This is the body and bumper of a toy quadcopter: it must meet an upright wall before the blades do, softly, and cover the electronics. Measured from the craft's centre and the floor, the four 200 mm propellers turn about (±127.3, ±127.3) mm, with their tips 96 to 100 mm up. The hull rests on four plates, 12 × 17 mm, at 45 mm radius on the diagonals, with top faces at 71.2 mm and a 6 mm spigot standing 6 mm up from each. Arms 4 mm square run outward on the diagonals between 64 and 68 mm. The electronics fill a 76 mm circle up to 91 mm, with a wire aerial ahead as far as y = −40 mm and plugs behind as far as y = +63 mm. The battery slides out toward +y with its top at 62.4 mm. Stay within 600 mm square, 150 mm high and 75 g. 60,000 are needed each year.

A soft piece over half a metre wide and under 75 g points to bead foam, steam moulded in one shot: 2.1 litres at 30 g/l weigh 63 g. The mould parts at the rings' widest line, 89 mm up, with 1.5° of draft below it.

Each ring has a 235 mm bore, so the tips clear it by 17.5 mm (and the hump by about 7 mm), and is 19 mm wide, less near the hump, and 32 mm tall with round edges. Neighbouring rings run into one bar, bridges join them at the nose and sides, and 6 mm webs floor the pockets between. The rings' tops end at 96 mm, just under the blades, so they stop walls and not a thin shelf edge.

The belly ends at 62.6 mm, over the battery's way out. Its cavity is 96 × 152 mm and rises to 110 mm. Four pillars, 25 mm wide, stand in it to meet the plates. Their holes leave 0.8 mm round each spigot, so glue takes up the foam's shrinkage. Slots let the arms out.

CAD program (build123d, mm):

```python
"""Hull."""

import functools
import math
from build123d import *

ROTOR_R = 180                                   # centre to each rotor shaft
ROTOR_XY = ROTOR_R * math.cos(math.radians(45))
ARM_ANGLES = (-45, -135, 135, 45)               # front left, front right, rear right, rear left
ARM_Z = 66
WALL = 1.2
RING_BORE_R, RING_W = 117.5, 19
RING_BOTTOM, HULL_PARTING, RING_TOP, RING_EDGE, RING_FULL = 64, 89, 96, 4.5, 0.7
FOAM_DRAFT = 1.5
BELLY_Z, BELLY_EDGE, ARCH_Z = 62.6, 3, 82.5     # the pack slides out under the belly
RING_TAPER = ((-30, RING_W), (-20, 18.7), (-10, 17.6), (0, 15.2), (10, 12.8), (21, 11.8), (32, 12), (44, 12.5))
RING_LEAVES = 62                                # angle from the spine's side at which a ring starts to rise
NOSE_FORK = (((55, -220), (43.2, -235), 64.8, 96.1, 0.7), ((40.5, -206.4), (25.4, -220), 68, 96.6, 0.7),
             ((29.5, -191), (7, -201.5), 73.5, 98.4, 0.65), ((21.6, -173), (-11, -179), 79, 102.4, 0.6),
             ((17.8, -154), (-17, -155.5), 82, 107.2, 0.45))
TAIL_FORK = (((55, 220), (43.2, 235), 64.1, 96, 0.7), ((40.8, 206.4), (25.4, 220), 65, 96, 0.7),
             ((30.6, 192), (7, 202), 67, 96.6, 0.75), ((24, 176), (-12, 181), 69.8, 98.8, 0.9),
             ((20.6, 158), (-19.5, 159), 73, 102.4, 1))
HUMP = ((-136, 17.2, 111.6, 0.3), (-118, 18.2, 115.6, 0.15), (-100, 21.5, 119, 0), (-84, 27.5, 121.5, -0.1),
        (-66, 37.5, 123.8, -0.15), (-46, 47.5, 125.6, -0.15), (-23, 53.6, 126.7, -0.08), (0, 55.5, 127, 0),
        (23, 53.8, 126.2, 0), (46, 48.2, 123.8, 0), (66, 38.5, 120.4, 0.08), (84, 29, 117, 0.25),
        (100, 23.6, 114, 0.5), (120, 20.6, 110.2, 0.8), (140, 19.8, 106.2, 0.95))
BELLY_HALF = 83
BELLY_END = ((83, BELLY_Z), (86, 64.2), (88.5, 70.5), (91, 77.5), (94.5, 81.4), (100, ARCH_Z))    # |y|, bottom
NOSE_ARCH, TAIL_ARCH = (ARCH_Z,) * 4, (ARCH_Z, ARCH_Z, 80.5, 77)     # the spine's underside, in even steps from the belly to the fork
BRIDGE_W, BRIDGE_BOTTOM, BRIDGE_TOP, BRIDGE_INSET = 14, 64.6, 93, 0.25
FRONT_BRIDGE_R, SIDE_BRIDGE_R = 480, 135
WEB_BOTTOM, WEB_TOP = 77.5, 83.5                  # floors of the three-cornered pockets
FRONT_WEB = ((0, -190), (14, -192), (34, -218), (66, -246), (0, -244))
OUTER_WEB = ((168, 0), (168, 10), (200, 26), (228, 50), (223, 0))
INNER_WEB = ((44, 0), (44, 33), (72, 16), (100, 6.5), (116, 4), (116, 0))
POCKET_TIPS, POCKET_TIP_R, SADDLE_R, SADDLE_INSET = (89, 186.5), 5, 124.3, 0.3      # between the side pockets' round tips, two rings run as one bar
MARK_X, MARK_D, MARK_DEPTH = 69, 18, 0.6        # the mould's date insert
VENT_D, VENT_DEPTH, VENT_ANGLES = 3.5, 0.3, range(-114, 55, 12)     # the steam vents leave their marks under the rings and round the belly
BELLY_VENTS = ((8, 79), (21, 77.5), (30.5, 66.5), (37.5, 55.5), (48.3, 30), (50.2, 18), (51, 6))
TAIL_WEB = ((0, 180), (12, 180), (19, 196), (29, 212), (16, 212))
TAIL_NOTCH_Y, TAIL_WEB_BOTTOM = 207, 70.5
GROOVE = ((110, 5.5, 107), (150, 8, 98.6), (185, 11.5, 92.8), (214, 16.5, 90.2))    # y, half width, floor
CAVITY_SIDE, CAVITY_SHOULDER, CAVITY_END, CAVITY_CORNER = 48, (40.5, 45), (19.5, 76), 7
CAVITY_ROOF = ((88, 0.975, 0.985), (97, 0.91, 0.955), (105, 0.72, 0.86), (110, 0.42, 0.68))   # z, scale in x and y
PILLAR_FROM, PILLAR_W = 39, 25
ARM = 4
ARM_TOP = ARM_Z + ARM / 2
CLAMP_R = 45
SLEEVE_TOP = 70
SPIGOT_D = 6
SPIGOT_H = 6
SPIGOT_FLOAT = 0.8
PILLAR_Z = SLEEVE_TOP + WALL


def tan(degrees):
    return math.tan(math.radians(degrees))


def polar(r, degrees):
    return r * math.cos(math.radians(degrees)), r * math.sin(math.radians(degrees))


def face_of(points, plane=Plane.XY):
    """A polygon on a plane."""
    return Face(Wire.make_polygon([plane.from_local_coords(tuple(p)) for p in points]))


def both_sides(half):
    """A half outline from the axis y = 0 round to it again, and its mirror image."""
    return [*half, *((x, -y) for x, y in half[-2:0:-1])]


def foam_section(near, far, bottom, top, full, edge=RING_EDGE):
    """An upright section between two points of the plan: a crown above the parting; drafted sides and round edges below it."""
    near, far, parting = Vector(*near), Vector(*far), HULL_PARTING
    w, across, h = (near - far).length / 2, (near - far).normalized(), top - parting
    at = lambda s, z: (near + far) / 2 + across * s + Vector(0, 0, z)
    shoulder, crest = (0.8 + 0.3 * full) * h, (0.4 + 0.5 * full) * w
    crown = [(w, parting), (w - shoulder * tan(FOAM_DRAFT), parting + shoulder), (crest, parting + 1.6 * h - shoulder / 2)]
    edge = min(edge, 0.76 * w, parting - bottom - 1)
    foot, bulge = w - (parting - bottom - edge) * tan(FOAM_DRAFT), edge * (1 - math.sqrt(0.5))
    side = lambda k: [Edge.make_line(at(k * w, parting), at(k * foot, bottom + edge)),
                      Edge.make_three_point_arc(at(k * foot, bottom + edge), at(k * (foot - bulge), bottom + bulge), at(k * (foot - edge), bottom))]
    return Wire([Edge.make_bezier(*(at(s, z) for s, z in crown), *(at(-s, z) for s, z in crown[::-1])), *side(-1),
                 Edge.make_line(at(edge - foot, bottom), at(foot - edge, bottom)), *side(1)[::-1]])


def hump_at(y):
    """Half width, top and fullness of the hump at y, on a smooth curve through the table."""
    k = max(i for i, row in enumerate(HUMP[:-1]) if row[0] <= y or i == 0)
    a, b = HUMP[k], HUMP[k + 1]
    before, after = HUMP[max(k - 1, 0)], HUMP[min(k + 2, len(HUMP) - 1)]
    step = b[0] - a[0]
    t = (y - a[0]) / step
    return [(1 + 2 * t) * (1 - t) ** 2 * a[i] + t * t * (3 - 2 * t) * b[i]
            + step * t * (1 - t) * ((1 - t) * (b[i] - before[i]) / (b[0] - before[0]) - t * (after[i] - a[i]) / (after[0] - a[0])) for i in (1, 2, 3)]


def hump_section(y, bottom, edge, grown=0):
    w, top, full = hump_at(y)
    return foam_section((w + grown, y), (-w - grown, y), bottom, top + grown, full, edge)


def ring_section(angle, width=RING_W, end=-1):
    """Section of the left front (end = -1) or rear ring at an angle about its rotor, as seen on the front ring."""
    near, far = ((ROTOR_XY + x, end * (ROTOR_XY - y)) for x, y in (polar(RING_BORE_R, angle), polar(RING_BORE_R + width, angle)))
    return foam_section(near, far, RING_BOTTOM, RING_TOP, RING_FULL)


def bridge(radius, heading):
    """The hollow-curved bar that joins two rings on the outside."""
    reach = radius + RING_BORE_R + RING_W - BRIDGE_INSET
    half = math.degrees(math.asin(ROTOR_XY / reach))
    centre = Vector(*polar(ROTOR_XY + reach * math.cos(math.radians(half)), heading))
    ends = [centre + Vector(*polar(r, heading + 180 - half)) for r in (radius, radius + BRIDGE_W)]
    bar = foam_section(*(tuple(p) for p in ends), BRIDGE_BOTTOM, BRIDGE_TOP, 0.2)
    return Solid.revolve(Face(bar), 2 * half, Axis(centre, (0, 0, 1)))


def cavity_outline(z, kx=1, ky=1):
    at = lambda x, y: Vector(x * kx, y * ky, z)
    (sx, sy), (ex, ey) = CAVITY_SHOULDER, CAVITY_END
    edges = []
    for k in (1, -1):
        edges += [Edge.make_three_point_arc(at(k * sx, -k * sy), at(k * CAVITY_SIDE, 0), at(k * sx, k * sy)), Edge.make_line(at(k * sx, k * sy), at(k * ex, k * ey)),
                  Edge.make_line(at(k * ex, k * ey), at(-k * ex, k * ey)), Edge.make_line(at(-k * ex, k * ey), at(-k * sx, k * sy))]
    outline = Face(Wire(edges))
    return outline.fillet_2d(CAVITY_CORNER * kx, [v for v in outline.vertices() if abs(v.Y) > sy * ky + 1]).outer_wire()


def make_cavity():
    """The room in the hull's belly, with the pillars left standing and the slots for the arms."""
    with BuildPart() as room:
        add(Solid.make_loft([cavity_outline(BELLY_Z - 2), cavity_outline(*CAVITY_ROOF[0])], ruled=True))
        add(Solid.make_loft([cavity_outline(*row) for row in CAVITY_ROOF]))
        with BuildSketch(Plane.XY.offset(PILLAR_Z)):
            with PolarLocations(PILLAR_FROM + 20, 4, ARM_ANGLES[0]):
                RectangleRounded(40, PILLAR_W, 3)
        extrude(amount=45, taper=-FOAM_DRAFT, mode=Mode.SUBTRACT)
        with BuildSketch(Plane.XY.offset(ARM_TOP + 0.2)):
            with PolarLocations(PILLAR_FROM + 26, 4, ARM_ANGLES[0]):
                Rectangle(24, ARM + 0.4)
        extrude(amount=-8, taper=-2 * FOAM_DRAFT)
        with BuildSketch(Plane.XY.offset(PILLAR_Z - 1)):
            with PolarLocations(CLAMP_R, 4, ARM_ANGLES[0]):
                Circle(SPIGOT_D / 2 + SPIGOT_FLOAT)
        extrude(amount=SPIGOT_H + 2, taper=FOAM_DRAFT)
    return room.part


def make_saddle():
    """Fills the crease where a front and a rear ring meet, and rounds the tip of the pocket at each end."""
    bottom, top = RING_BOTTOM + SADDLE_INSET, RING_TOP - SADDLE_INSET
    with BuildPart() as saddle:
        with BuildSketch(Plane.XY.offset(bottom)):
            with Locations((sum(POCKET_TIPS) / 2, 0)):
                Rectangle(POCKET_TIPS[1] - POCKET_TIPS[0], 2 * RING_W)
            with Locations((ROTOR_XY, ROTOR_XY), (ROTOR_XY, -ROTOR_XY)):
                Circle(SADDLE_R, mode=Mode.SUBTRACT)
        extrude(amount=top - bottom)
        for x in POCKET_TIPS:
            with BuildSketch(Plane.XZ):
                with BuildLine():
                    low, high = (x + POCKET_TIP_R + abs(z - HULL_PARTING) * tan(FOAM_DRAFT) for z in (bottom, top))
                    Polyline((low + RING_EDGE, bottom), (x, bottom), (x, top), (high + RING_EDGE, top))
                    RadiusArc((high + RING_EDGE, top), (high, top - RING_EDGE), -RING_EDGE - 0.2)
                    Polyline((high, top - RING_EDGE), (x + POCKET_TIP_R, HULL_PARTING), (low, bottom + RING_EDGE))
                    RadiusArc((low, bottom + RING_EDGE), (low + RING_EDGE, bottom), -RING_EDGE - 0.2)
                make_face()
            revolve(axis=Axis((x, 0, 0), (0, 0, 1)), mode=Mode.SUBTRACT)
    return saddle.part


def vent_places():
    """Where the mould's steam vents lie on the hull's underside."""
    on_ring = [(ROTOR_XY + x, ROTOR_XY - y, RING_BOTTOM) for x, y in (polar(RING_BORE_R + RING_W / 2, angle) for angle in VENT_ANGLES)]
    return [(sx * x, sy * y, z) for sx, sy in CORNERS for x, y, z in (*on_ring, *((x, y, BELLY_Z) for x, y in BELLY_VENTS))]


@functools.cache
def make_hull():
    start, leaves = 90 + RING_TAPER[0][0], 180 + RING_LEAVES
    with BuildPart() as rings:
        add(Solid.make_loft([ring_section(90 + angle, width) for angle, width in RING_TAPER]))
        add(Solid.revolve(Face(ring_section(leaves)), start + 360 - leaves, Axis((ROTOR_XY, -ROTOR_XY, 0), (0, 0, 1))))
        split(bisect_by=Plane.XZ, keep=Keep.TOP)
        mirror(about=Plane.XZ)
        for end, fork, y, arch in ((-1, NOSE_FORK, HUMP[0][0], NOSE_ARCH), (1, TAIL_FORK, HUMP[-1][0], TAIL_ARCH)):
            add(Solid.make_loft([ring_section(leaves, end=end), *(foam_section(*row) for row in fork), hump_section(y, arch[-1], RING_EDGE)]))
        split(bisect_by=Plane.YZ, keep=Keep.TOP)
        add([bridge(SIDE_BRIDGE_R, 0), make_saddle()])
        for web in (OUTER_WEB, INNER_WEB):
            extrude(face_of(both_sides(web), Plane.XY.offset(WEB_BOTTOM)), WEB_TOP - WEB_BOTTOM, dir=(0, 0, 1))
        with Locations((MARK_X, 0, WEB_BOTTOM)):
            Cylinder(MARK_D / 2, 2 * MARK_DEPTH, mode=Mode.SUBTRACT)
        mirror(about=Plane.YZ)
    with BuildPart() as hull:
        # The hump, with the belly under its middle
        add(Solid.make_loft([hump_section(BELLY_HALF * k / 6, BELLY_Z, BELLY_EDGE) for k in range(-6, 7)]))
        for end, last, arch in ((-1, HUMP[0][0], NOSE_ARCH), (1, HUMP[-1][0], TAIL_ARCH)):
            add(Solid.make_loft([hump_section(end * y, z, BELLY_EDGE + (RING_EDGE - BELLY_EDGE) * (z - BELLY_Z) / (ARCH_Z - BELLY_Z)) for y, z in BELLY_END]))
            first = end * BELLY_END[-1][0]
            add(Solid.make_loft([hump_section(first + (last - first) * k / 3, z, RING_EDGE) for k, z in enumerate(arch)]))
        add(rings.part)
        # Front bridge and the floor of its pocket
        add(bridge(FRONT_BRIDGE_R, -90))
        extrude(face_of([*FRONT_WEB, *((-x, y) for x, y in FRONT_WEB[-2:0:-1])], Plane.XY.offset(WEB_BOTTOM)), WEB_TOP - WEB_BOTTOM, dir=(0, 0, 1))
        # The tail: a web out to the notch, and the groove between the two rails
        with BuildSketch(Plane.XY.offset(HULL_PARTING + 5)):
            with BuildLine():
                Polyline(*TAIL_WEB[:0:-1], *((-x, y) for x, y in TAIL_WEB[1:]))
                ThreePointArc(TAIL_WEB[-1], (0, TAIL_NOTCH_Y), (-TAIL_WEB[-1][0], TAIL_WEB[-1][1]))
            make_face()
        extrude(amount=HULL_PARTING + 5 - TAIL_WEB_BOTTOM, dir=(0, 0, -1), taper=FOAM_DRAFT)
        add(Solid.make_loft([Wire.make_polygon([(-w, y, z), (w, y, z), (w + 3, y, z + 10), (-w - 3, y, z + 10)]) for y, w, z in GROOVE]), mode=Mode.SUBTRACT)
        add(make_cavity(), mode=Mode.SUBTRACT)
        with Locations(*vent_places()):
            Cylinder(VENT_D / 2, 2 * VENT_DEPTH, mode=Mode.SUBTRACT)
    return hull.part


ARMS = [Rot(0, 0, angle) for angle in ARM_ANGLES]
PODS = [arm * Pos(ROTOR_R, 0, 0) for arm in ARMS]
CORNERS = [(math.copysign(1, pod.position.X), math.copysign(1, pod.position.Y)) for pod in PODS]

result = make_hull()
```
